Inside the lid of a PCR machine, a frame must carry the force that presses on the tubes, so that the plastic shell does not. Take the two latch pins' axes as x 0, y ±44, with x rearward and z up from the deck they stand on; their heads are 8 mm across. A press bridge, 184 mm wide, fits inside the frame, and hinge arms clamp outside it, on shared M4 screws at x 78 and 118, z 18. The press pushes up with 120 N at x 98; the hinge is at x 183.5. A shroud of 106.4 x 146.4 mm, centred at x 98, rises through the frame. The latch's pivot rod, 184 mm long with M4 ends, lies at x 3, z 31. Its two hooks, 1.9 mm thick, stand right behind the pins, in line with them; their feet reach back to x 11 at z 5. They swing back 7° and need an end stop. Their return spring pushes on the frame at x 20, z 16, where an M3 clinch stud guides it. The lid's lining is screwed on from below at x -13, z 5.2. Four screws at x 78 and 118, y ±81 hold the lid's shell to the bridge; they are driven from below, through the frame. Yearly need: 800.

A channel suits this job: a floor for the latch and two upright sides to carry the latch's pull back to the hinge arms. I fold it from 1.9 mm DC01 steel, cut by laser and zinc plated.

The latch pins take 120 x 85.5 / 183.5 = 56 N. At the press that bends the frame by 56 N x 98 mm = 5.5 N m, shared by two sides 20.8 mm high. Each side alone sees about 2,740 / 137 mm³ = 20 MPa.

The floor's window is 149 mm wide and open to the rear, so the shroud passes with 1.3 mm to spare. At the front, 10 mm holes clear the pin heads. Slots 2.5 mm wide run back from them; they guide the hooks and stop them at 7°.

Two rounded ears rise to the pivot rod. A lug folded up from the floor takes the spring, and a short tongue at the front is tapped M3 for the lining.

CAD program (build123d, mm):

```python
"""Lid carrier. Its slots guide the latch's hooks and end their travel.

Here the latch pins' axes lie at x 250, and the deck they stand on at z 180.
"""

import math
from build123d import *

MEDIUM = 1.9
CLEAR_M4 = 4.5
BLOCK_X = 348
PIN_X = 250
PIN_Y = 44
PIN_D = 8
ROCKER_AT = (253, 211)
ROCKER_TURN = 7
CLAW_X = (252.4, 255, 261)
CLAW_Z = (185, 188.5, 189.1)
LUG_X = 270
CATCH_SPRING_Z = 196
ROD_D = 8
LINER_FRONT_SCREW = (237, 0)
CARRIER_X, CARRIER_Y, CARRIER_Z, CARRIER_TOP, CARRIER_WINDOW = (241, 380), 92, 185.2, 206, (293.5, 74.5)
BRIDGE_SCREW = (20, 198)
SHELL_SCREWS = [(BLOCK_X + x, y) for x in (-20, 20) for y in (-81, 81)]
SIDES = (-1, 1)


def polar(r, degrees):
    return r * math.cos(math.radians(degrees)), r * math.sin(math.radians(degrees))


def area(x0, x1, y0, y1, r=0, mode=Mode.ADD):
    """A rectangle between those edges, with corner radius r."""
    with BuildSketch(mode=Mode.PRIVATE) as face:
        with Locations(((x0 + x1) / 2, (y0 + y1) / 2)):
            RectangleRounded(abs(x1 - x0), abs(y1 - y0), r) if r else Rectangle(abs(x1 - x0), abs(y1 - y0))
    return face.sketch


def folded(points, t, r=None):
    """The section of a sheet of thickness t that lies to the left of the line through points, with inner bend radius r."""
    r, spots = r or t, [Vector(*p) for p in points]
    ways = [(b - a).normalized() for a, b in zip(spots, spots[1:])]
    lefts = [Vector(-w.Y, w.X) for w in ways]
    pairs = zip([lefts[0], *lefts], [*lefts, lefts[-1]])
    far = [p + (a + b) * (t / (1 + a.dot(b))) for p, (a, b) in zip(spots, pairs)]
    with BuildSketch(mode=Mode.PRIVATE) as section:
        with BuildLine():
            Polyline(*spots, *far[::-1], close=True)
        make_face()
        for near, back, a, b in zip(spots[1:], far[1:], ways, ways[1:]):
            inner, outer = (back, near) if a.cross(b).Z > 0 else (near, back)
            fillet(section.vertices().sort_by_distance(outer)[0], r + t)
            fillet(section.vertices().sort_by_distance(inner)[0], r)
    return section.sketch


def prism(sketch, plane, start, end):
    """The sketch laid on the plane, from start to end along its normal."""
    return extrude(plane.offset(start) * sketch, amount=end - start, dir=plane.z_dir, mode=Mode.PRIVATE)


def bores(plane, places, d, start, end):
    """Cylinders at those places of the plane, from start to end along its normal."""
    low = plane.offset(min(start, end))
    return [Solid.make_cylinder(d / 2, abs(end - start), Plane(low.from_local_coords(p), z_dir=low.z_dir)) for p in places]


ACROSS = Plane.XZ  # sketch in x and z; its normal is -y
ALONG = Plane.YZ  # sketch in y and z; its normal is +x
LEVEL = Plane.XY
LATCH_PINS = [(PIN_X, s * PIN_Y) for s in SIDES]
ARM_Y = CARRIER_Y + MEDIUM
CARRIER_FACE = CARRIER_Z + MEDIUM
BRIDGE_SCREWS = [(BLOCK_X + s * BRIDGE_SCREW[0], BRIDGE_SCREW[1]) for s in SIDES]
STUD_HOLE = 3

(front, rear), floor, (x, z) = CARRIER_X, (CARRIER_Z, CARRIER_FACE), ROCKER_AT
c, s = polar(1, ROCKER_TURN)
slot_end = x + (CLAW_X[2] - x) * c + (z - CLAW_Z[0]) * s
with BuildSketch() as side:
    add(area(front, rear, CARRIER_Z, CARRIER_TOP))
    with Locations((x, z - 5)):
        SlotCenterToCenter(10, ROD_D + 4, rotation=90)
with BuildPart() as carrier:
    add(prism(folded([(-ARM_Y, 230), (-ARM_Y, CARRIER_Z), (ARM_Y, CARRIER_Z), (ARM_Y, 230)], MEDIUM), ALONG, front, rear))
    add(prism(side.sketch, ACROSS, -ARM_Y, ARM_Y), mode=Mode.INTERSECT)
    add(prism(area(LINER_FRONT_SCREW[0] - 4.2, front + 3, -6, 6, 2), LEVEL, *floor))
    with BuildSketch(LEVEL.offset(CARRIER_Z)):
        add(area(CARRIER_WINDOW[0], rear + 10, -CARRIER_WINDOW[1], CARRIER_WINDOW[1], 6))
        add(area(LUG_X - 4, CARRIER_WINDOW[0] + 5, -11, 11, 1))
        for u, v in LATCH_PINS:
            with Locations((u, v)):
                Circle(PIN_D / 2 + 1)
            add(area(u, slot_end, v - MEDIUM / 2 - 0.3, v + MEDIUM / 2 + 0.3))
    extrude(amount=MEDIUM, mode=Mode.SUBTRACT)
    add(prism(folded([(LUG_X - 6, CARRIER_Z), (LUG_X + MEDIUM, CARRIER_Z), (LUG_X + MEDIUM, CATCH_SPRING_Z + 6)], MEDIUM), ACROSS, -8, 8))
    add(bores(ALONG, [(0, CATCH_SPRING_Z)], STUD_HOLE, LUG_X, LUG_X + MEDIUM), mode=Mode.SUBTRACT)
    add(bores(LEVEL, [LINER_FRONT_SCREW], 3, *floor), mode=Mode.SUBTRACT)
    add(bores(LEVEL, SHELL_SCREWS, 7, *floor), mode=Mode.SUBTRACT)  # for the screwdriver
    add(bores(ACROSS, [*BRIDGE_SCREWS, ROCKER_AT], CLEAR_M4, -ARM_Y, ARM_Y), mode=Mode.SUBTRACT)

result = carrier.part
```
